Each staining assembly in a slide stainer must sit at 5° on a level deck so that fluid runs off its slides. Two supports under each assembly, one at either end, set that angle.

- The assembly's base has a flat underside. At the datum line it is 10 mm above the deck, and it falls 5° toward the positive side.
- At each end the underside offers a land at least 14 mm wide, from −80 to +38 mm along the slope.
- Two M5 screws per support come up vertically through the deck. They cross the underside at −50 and +28 mm and pull the base down.
- One assembly weighs about 13 kg; the four screws share it.
- The angle must not change as the screws are tightened or with time.
- Splashes of buffer and alcohol.
- Three assemblies per machine: 2,400 supports a year.

The support is a plain wedge between two faces, so I make its profile the accurate part. It is cut by laser from 10 mm plate, with the slope lying in the plane of the cut. One pass makes both bearing faces, and their 5° angle needs no milling set-up.

The 10 mm thickness sits inside the 14 mm land and leaves 2.2 mm beside each 5.5 mm hole. The length is 100 mm, from −62 to +38, which supports the base on both sides of each screw. The height falls from 15.5 to 6.7 mm.

The holes are square to the deck face and not to the sloping one, because the screws rise vertically. Each screw clamps straight through metal, so tightening cannot tip the base.

Aluminium 6061-T6 does not creep under the screws as a plastic wedge could. The weight is only about 64 N per wedge. Anodising protects it from splashes.

The part in build123d (millimetres):

```python
"""Wedge. Tilts the assembly, so that fluid runs toward the positive side.

Drawn in the base's own axes: its underside is z = 0, y runs along the slope from the datum line, and the face on the deck slants below.
"""

import math
from build123d import *

X, Y, Z = Vector(1, 0, 0), Vector(0, 1, 0), Vector(0, 0, 1)
ADD = Mode.ADD
CUT = Mode.SUBTRACT
CLEAR = {2.5: 2.9, 3: 3.4, 4: 4.5, 5: 5.5, 6: 6.6, 8: 9}  # clearance holes, ISO 273
DECK_Z = 720
TILT = 5
STAINER_Z = 730
BASE_SCREWS = [(u, v) for u in (67, 500) for v in (-50, 28)]


def sin(degrees):
    return math.sin(math.radians(degrees))


def cos(degrees):
    return math.cos(math.radians(degrees))


def tan(degrees):
    return math.tan(math.radians(degrees))


def outline(*corners):
    """A sketch through corners (u, v) or (u, v, radius)."""
    runs = []
    for before, here, after in zip([corners[-1], *corners], corners, [*corners[1:], corners[0]]):
        p = Vector(*here[:2])
        if len(here) < 3 or not here[2]:
            runs.append((p, None, p))
            continue
        a, b = (Vector(*before[:2]) - p).normalized(), (Vector(*after[:2]) - p).normalized()
        half = a.get_angle(b) / 2
        runs.append((p + a * (here[2] / tan(half)), p + (a + b).normalized() * (here[2] / sin(half) - here[2]), p + b * (here[2] / tan(half))))
    edges = []
    for run, following in zip(runs, [*runs[1:], runs[0]]):
        edges += [] if run[1] is None else [Edge.make_three_point_arc(*run)]
        edges += [Edge.make_line(run[2], following[0])] if (run[2] - following[0]).length > 1e-6 else []
    return Face(Wire(edges))


def disc(u, v, d):
    return Face(Wire.make_circle(d / 2, Plane((u, v, 0))))


def across(axis, at):
    """The sketch plane across an axis: (y, z) across x, (x, z) across y, (x, y) across z."""
    return {"x": Plane.YZ.offset(at), "y": Plane.XZ.offset(-at), "z": Plane.XY.offset(at)}[axis]


def pad(axis, sketches, start, end, mode=ADD):
    """Extrudes sketches along an axis, from start to end."""
    sketches = sketches if isinstance(sketches, list) else [sketches]
    extrude([across(axis, start) * s for s in sketches], amount=abs(end - start), dir={"x": X, "y": Y, "z": Z}[axis] * math.copysign(1, end - start), mode=mode)


def plumb(u, v):
    """The level plane through a point of the base's underside."""
    return Plane((u, v, 0), X, (0, -sin(TILT), cos(TILT)))


def deck(v):
    return (DECK_Z - STAINER_Z) / cos(TILT) + v * tan(TILT)
with BuildPart() as wedge:
    pad("x", outline((-62, deck(-62)), (38, deck(38)), (38, 0), (-62, 0)), -5, 5)
    extrude([plumb(0, v) * disc(0, 0, CLEAR[5]) for _, v in BASE_SCREWS[:2]], amount=25, both=True, mode=CUT)

result = wedge.part
```
